A robot's 4 kg battery stands on foam on the base plate, held down by a strap across its top. Two posts, one at each end of the battery, hold the strap.

From the plate's top face:
- The battery is 148 mm tall, on pads 10 mm thick when free. The strap should squeeze the pads by about 3 mm, which takes some 250 N in all.
- An M6 × 16 screw comes up through the 8 mm plate.
- An M6 × 10 screw comes down through the 2 mm strap.
- Each post's axis is 7 mm from the battery's end; keep at least 1 mm clear of it.

A technician changes the battery from above, with the posts staying in place. Dry, inside the body; 300 a year.

The squeeze sets the length: 148 + 10 − 3.2 = 154.8 mm. When the strap is screwed down onto the posts the foam is compressed correctly, with no torque to judge.

Each post pulls with only about 125 N, so the thread decides the section. I use precision steel tube, 10 mm outside with a 5 mm bore. That bore is the tapping size for M6, so the post is sawn to length and tapped from both ends with no drilling. About 2 mm of wall remains outside the thread.

The threads are 14 mm deep. Each screw enters by 8 mm, so neither bottoms before it clamps. The outside clears the battery by 2 mm. Zinc plating keeps the post from rusting.

CAD program (OpenSCAD, mm):

```openscad
// Battery post.

$fn = 96;
eps = 0.01;

BATTERY = [180, 76, 148];
PAD = [60, 60, 10];
PAD_SQUEEZE = 3.2;
STRAP_POST = [10, 5];  // outside and bore
STRAP_POST_THREAD = 14;
STRAP_ROOF = BATTERY[2] + PAD[2] - PAD_SQUEEZE;

// A hole that goes down from the origin.
module bore(d, depth) {
    translate([0, 0, -depth])
        cylinder(d = d, h = depth + eps);
}

module make_ring(inner, outer, length) {
    difference() {
        cylinder(d = outer, h = length);
        translate([0, 0, -eps])
            cylinder(d = inner, h = length + 2 * eps);
    }
}

module post() {
    difference() {
        make_ring(STRAP_POST[1], STRAP_POST[0], STRAP_ROOF);
        translate([0, 0, STRAP_ROOF])
            bore(6, STRAP_POST_THREAD);
        mirror([0, 0, 1])
            bore(6, STRAP_POST_THREAD);
    }
}

post();
```
